A robotic mower's battery goes in from below, and this hatch closes its bay. Positions run from the hatch's centre; heights from the mower's underside, upward.

- Recess in the housing: 94.8 x 72.8 mm, corner radius about 9, with a flat seat at height 4.
- Notch in the housing at the middle of the recess's +y side, 16 mm wide and 3 deep from the underside: once the screws are out, the hatch is to be prised out there with the screwdriver.
- Bay opening in that seat: 62 x 44 mm.
- Blind holes for 3.9 mm thread-forming screws at (±39, ±28).
- A closed-cell foam gasket, 5 wide and 3 thick, 64 x 46 mm inside, needs squeezing by about a third.
- The 450 g pack, 58 x 40 mm, hangs with its lower end at height 5 and must not drop further; a foam pad above presses on it.
- Grass, stones and hosing from below; IP66.
- The owner removes it with a screwdriver.
- 150,000 a year.

The seal needs a flat, stiff plate that cannot be overtightened. I mould it in PP-GF30, 94 x 72 mm and 4 mm thick, so it fills the recess flush with the underside.

A groove 6 mm wide and 2 mm deep holds the gasket. When the plate meets the seat, the foam has gone from 3 to 2 mm, a squeeze of 33 %, however hard the screws are driven. Near each corner about 4 mm of solid plate remains between the groove and the 4.4 mm screw hole, so the holes stay outside the sealed area.

Two ribs, 48 mm long, stand 1 mm above the plate inside the groove. They meet the pack at height 5 and hold it up against its pad. The outer face is plain and lies against the cavity; groove and ribs are in the core, so the mould needs no slide.

As drawn, the hatch can't be prised out reliably. The notch ends at height 3 and the plate's inner face lies at 4, so the screwdriver meets only a plain edge. Even if the foam pushes the plate out by its full 1 mm, that face is just level with the notch's end, and the blade still can't get under it. The plate must get a step in its inner edge at the notch: 16 mm wide, 3 mm in from the edge, and open from height 1.5 upward. This leaves a lip 1.5 mm thick, 1.5 mm of room for the blade between lip and notch, and 4.5 mm of plate between step and groove. The step opens toward the core, so it needs no slide either.

CAD program (build123d, mm):

```python
"""Hatch."""

import math
from functools import cache
from build123d import *

DRAFT = 1
FINE_DRAFT = 0.6  # ribs, bosses and bores
BIG = (3.9, 3.1, 4.4, 8.4)
FLOOR_Z = 110
HATCH_SIZE = (94, 72)
HATCH_BOLT = (39, 28)
HATCH_SEAT_Z = 114
BAY_SIZE = (61, 43)
HATCH_GROOVE = (6, 2)
Z = Vector(0, 0, 1)


def slope(angle):
    return math.tan(math.radians(angle))


def peg(at, way, d, length, draft=FINE_DRAFT):
    """A drafted round, d across at its start; it narrows along way, or widens if the draft is negative."""
    plane = Plane(origin=at, z_dir=way)
    return Solid.make_cone(d / 2, d / 2 - length * slope(draft), length, plane) if draft else Solid.make_cylinder(d / 2, length, plane)


def outline(points, radii=0):
    """A closed polygon in the XY plane with rounded corners."""
    radii = radii if isinstance(radii, (list, tuple)) else [radii] * len(points)
    points, corners = [Vector(*p) for p in points], []
    for k, (p, r) in enumerate(zip(points, radii)):
        a, b = (points[k - 1] - p).normalized(), (points[(k + 1) % len(points)] - p).normalized()
        half = math.radians(a.get_angle(b)) / 2
        corners.append((p + a * (r / math.tan(half)), p + (a + b).normalized() * (r / math.sin(half) - r), p + b * (r / math.tan(half))) if r else (p, p, p))
    edges = []
    for k, corner in enumerate(corners):
        edges += [Edge.make_three_point_arc(*corner)] if radii[k] else []
        edges.append(Edge.make_line(corner[2], corners[(k + 1) % len(corners)][0]))
    return Wire(edges)


def oblong(size, r, grow=0, centre=(0, 0)):
    w, h = size[0] / 2 + grow, size[1] / 2 + grow
    return outline([(centre[0] + i * w, centre[1] + j * h) for i, j in ((1, -1), (1, 1), (-1, 1), (-1, -1))], max(r + grow, 0.3) if r else 0)


def stack(shape, levels, plane=Plane.XY):
    """A solid through levels of (height, growth) of the outline shape(growth)."""
    return Solid.make_loft([shape(grow).moved(Location(plane.offset(z))) for z, grow in levels], ruled=True)


def pad(centre, size, r, z0, z1, grow=0, draft=DRAFT, plane=Plane.XY):
    """A drafted block with rounded corners, of its size at z0; it narrows toward z1."""
    return stack(lambda g: oblong(size, r, g, centre), [(z0, grow), (z1, grow - abs(z1 - z0) * slope(draft))], plane)


def rib(a, b, z0, z1, thick):
    """A drafted rib from a to b, of its thickness at z0."""
    run = Vector(*b) - Vector(*a)
    return pad((run.length / 2, 0), (run.length, thick), 0, z0, z1, draft=FINE_DRAFT, plane=Plane(origin=(*a, 0), x_dir=run, z_dir=Z))


HATCH_BOLTS = [(i * HATCH_BOLT[0], j * HATCH_BOLT[1]) for i in (1, -1) for j in (1, -1)]


@cache
def make_hatch():
    seat = HATCH_SEAT_Z - FLOOR_Z
    with BuildPart() as hatch:
        add(pad((0, 0), HATCH_SIZE, 9, 0, seat))
        with BuildSketch(Plane.XY.offset(seat)):
            RectangleRounded(*(size + 2 + 2 * HATCH_GROOVE[0] for size in BAY_SIZE), 7 + HATCH_GROOVE[0])
            RectangleRounded(*(size + 2 for size in BAY_SIZE), 7, mode=Mode.SUBTRACT)
        extrude(amount=-HATCH_GROOVE[1], mode=Mode.SUBTRACT)
        add([rib((-24, y), (24, y), 1, seat + 1, 2) for y in (-12, 12)])
        add([peg((*p, 0), Z, BIG[2], seat) for p in HATCH_BOLTS], mode=Mode.SUBTRACT)
    return hatch.part


result = make_hatch()
```
